A robot's column needs a footing that bridges the space above its drive motors. Origin: the column's axis at the footing's underside.

The column ends in a 100 mm square steel flange with four M8 bolts at x ±40, y ±40, whose nuts go underneath. The footing rests on two steel walls with flanges turned outward. These are flat from x ±56 to ±76 and 180 long, and take M5 bolts at x ±67, y ±70. A battery stands from x 78 on one side; the drive wheels begin at y ±152.

The worst load is a hard push at the robot's screen, just before it rocks on its castors. It puts 34 N m on the column's foot, in any direction. Any give here is magnified at the head, 1.3 m higher up. Dry rooms, 20 a year.

The job is short-span bending, so a plain plate does it. I make it 152 x 180, which covers the walls' flanges fully and stays 2 mm from the battery.

The push loads one pair of M8 bolts with 34 N m / 80 mm = 425 N. Taking the full 27 mm out to the M5 bolts as the lever, and the section through two 9 mm holes, (180 - 18) x 4² / 6 = 432 mm³, gives 27 MPa. Mild steel yields at 235, so 4 mm is ample for strength, and I keep the rest for stiffness. Ribs or folds would add work for nothing.

Four 9 mm holes take the column's bolts and four of 5.5 the walls'. The corners are rounded by 6. Laser cutting makes outline and holes in one pass from sheet, with no tool, and powder coat keeps rust off.

The part in CadQuery (millimetres):

```python
"""Column deck."""

import cadquery as cq

CLEAR = {2: 2.4, 2.2: 2.6, 2.9: 3.4, 3: 3.4, 4: 4.5, 5: 5.5, 8: 9}
STEEL = 4
DECK = (152, 180)
DECK_BOLTS = (67, 70)
FLANGE_BOLTS = 80

result = (
    cq.Workplane("XY")
    .box(*DECK, STEEL, centered=(True, True, False))
    .edges("|Z")
    .fillet(6)
    .faces(">Z")
    .workplane(origin=(0, 0, STEEL))
    .rarray(FLANGE_BOLTS, FLANGE_BOLTS, 2, 2)
    .hole(CLEAR[8])
    .faces(">Z")
    .workplane(origin=(0, 0, STEEL))
    .rarray(2 * DECK_BOLTS[0], 2 * DECK_BOLTS[1], 2, 2)
    .hole(CLEAR[5])
)
```
